What we need is the backbone of a two-jaw tyre gripper, 200 a year. The datum is the middle of its top face, with x along the jaws' travel.

- **Above:** a mount plate with M10 threads at (±100, ±62) and two 8 mm dowels at (±100, 0).
- **Below:** a rail plate, 960 x 330 mm, whose top face is at z = -60. The cylinders and their feet reach down through two windows in it, each 132 mm wide and running from x = ±22 to ±452.
- **Between:** two air cylinders, 75 mm square, lie along x with their axes at z = -52. Each hangs from a foot 120 mm wide and 15 mm thick, centred at x = ±258.5, with M8 threads at y = ±48 and its top at z = -10.

Each cylinder pulls its foot outward with 1,680 N. The tyre pushes back 271 mm below the cylinders' axes. A valve and a junction box also need a place on the sides. Keep it light, since it rides on the robot's wrist.

The cylinders need a roof to hang from and a free space below, which is a channel turned upside down. I use 200 x 60 mm section in 6061-T6 with 10 mm walls, sawn to 936 mm. Inside it is 180 mm wide, and the cylinders pass 4.5 mm under the web.

The channel's centroid lies 15 mm below its top face, which is 37 mm above the cylinders' axes. Between the feet the grip therefore bends it by 1,680 N x 0.308 m = 517 N m, and pulls it with 1,680 N as well. The channel alone has 18,300 mm³ at its legs' edges and a section of 3,000 mm², so between the screw holes it sees 28.2 + 0.6 = 29 MPa even without help from the rail plate.

The web has the mount plate's screw and dowel holes, and countersunk holes for the feet. Each leg's edge has six M5 threads at 168 mm pitch for the rail plate and one dowel hole, reamed together with that plate. The sides are drilled and tapped for the valve and the junction box, and the ends for caps.

Everything but length comes with the extrusion; the rest is drilling in a jig.

CAD program (FreeCAD, mm):

```python
"""Gripper beam."""

import FreeCAD as App
import Part
from FreeCAD import Vector

X, Y, Z = Vector(1, 0, 0), Vector(0, 1, 0), Vector(0, 0, 1)
BEAM_L, BEAM_H, BEAM_WALL = 936, 60, 10
BEAM_W = 200
CYLINDER_X = 251
CYLINDER_FOOT_T = 15
PITCH = {3: 0.5, 4: 0.7, 5: 0.8, 6: 1, 8: 1.25, 10: 1.5, 12: 1.75, 16: 2, 20: 2.5}
CLEARANCE = {3: 3.4, 4: 4.5, 5: 5.5, 6: 6.6, 8: 9, 10: 11, 12: 13.5, 16: 17.5, 20: 24}


def facing(at, out):
    """The plane of a face through at, looking along out."""
    along = Y if abs(out.x) > 0.99 else X
    return App.Placement(Vector(*at), App.Rotation(along, out.cross(along), out, "ZXY"))


def grid_of(us, vs):
    return [(u, v) for u in us for v in vs]


def corners_of(u, v):
    return [(u, v), (-u, v), (-u, -v), (u, -v)]


def holes(plane, spots, d, depth, thread=0, thread_depth=0, sink_d=0):
    """Like holes in one face: drilled d to depth, then tapped or countersunk."""
    r, rim = d / 2, sink_d / 2
    side = [(r, 0)]
    if thread:
        side = [(thread / 2, 0), (thread / 2, -thread_depth), (r, -thread_depth)]
    elif rim:
        side = [(rim, 0), (r, r - rim)]
    profile = [(0, 0), *side, (r, -depth), (0, -depth - 0.3 * d), (0, 0)]
    wire = Part.makePolygon([Vector(u, 0, v) for u, v in profile])
    hole = Part.Face(wire).revolve(Vector(0, 0, 0), Z, 360)
    mouths = [plane * App.Placement(Vector(u, v, 0), App.Rotation()) for u, v in spots]
    return [hole.transformed(mouth.toMatrix()) for mouth in mouths]


def tapped(plane, spots, m, depth, through=False):
    pitch = PITCH[m]
    return holes(plane, spots, round(m - pitch, 1), depth + (0.5 if through else 3 * pitch), m, depth)


def clear(plane, spots, m, depth, countersunk=False):
    sink = round(2.24 * m, 1) if countersunk else 0
    return holes(plane, spots, CLEARANCE[m], depth + 0.5, sink_d=sink)


def top(z):
    return facing((0, 0, z), Z)


def bottom(z=0):
    return facing((0, 0, z), Z * -1)


CENTRE = [(0, 0)]
BEAM_BOLTS = corners_of(100, 62)
BEAM_DOWELS = [(100, 0), (-100, 0)]
LEG_Y, LEG_MIDDLE = (BEAM_W - BEAM_WALL) / 2, -BEAM_H / 2 + 2
LEG_BOLTS = grid_of(range(-420, 421, 168), (-LEG_Y, LEG_Y))
LEG_DOWELS = [(380, LEG_Y), (-380, -LEG_Y)]
FOOT_BOLTS = (-48, 48)
VALVE_BLOCK_BOLTS = [(-26, 0), (26, 0)]
HOSE_WAYS = corners_of(6, 14)
BEAM_NEAR, BEAM_FAR = (facing((0, side * BEAM_W / 2, LEG_MIDDLE - 1), Y * side) for side in (-1, 1))
BEAM_LEG_TAPS = tapped(bottom(-BEAM_H), LEG_BOLTS, 5, 12)
BEAM_VALVE_TAPS = tapped(BEAM_NEAR, VALVE_BLOCK_BOLTS, 6, BEAM_WALL + 1, through=True)
BEAM_STAND_TAPS = tapped(BEAM_FAR, [(0, 14), (0, -14)], 6, BEAM_WALL + 1, through=True)
BEAM_END_TAPS = [
    hole
    for side in (1, -1)
    for hole in tapped(facing((side * BEAM_L / 2, 0, -BEAM_H / 2), X * side), [(-LEG_Y, 0), (LEG_Y, 0)], 4, 10)
]
BEAM_HOLES = [
    *clear(top(0), BEAM_BOLTS, 10, BEAM_WALL),
    *clear(top(0), corners_of(CYLINDER_X + CYLINDER_FOOT_T / 2, FOOT_BOLTS[1]), 8, BEAM_WALL, countersunk=True),
    *holes(BEAM_NEAR, HOSE_WAYS, 8, BEAM_WALL + 1),
    *holes(BEAM_FAR, CENTRE, 12, BEAM_WALL + 1),
    *holes(top(0), BEAM_DOWELS, 8, BEAM_WALL + 2),
    *holes(bottom(-BEAM_H), LEG_DOWELS, 5, 10),
    *BEAM_LEG_TAPS,
    *BEAM_VALVE_TAPS,
    *BEAM_STAND_TAPS,
    *BEAM_END_TAPS,
]

beam = Part.makeBox(BEAM_L, BEAM_W, BEAM_H, Vector(-BEAM_L / 2, -BEAM_W / 2, -BEAM_H))
channel = Part.makeBox(
    BEAM_L + 2,
    BEAM_W - 2 * BEAM_WALL,
    BEAM_H,
    Vector(-BEAM_L / 2 - 1, -BEAM_W / 2 + BEAM_WALL, -BEAM_H - BEAM_WALL),
)
beam = beam.cut(channel).cut(BEAM_HOLES)

result = beam
Part.show(result)
```
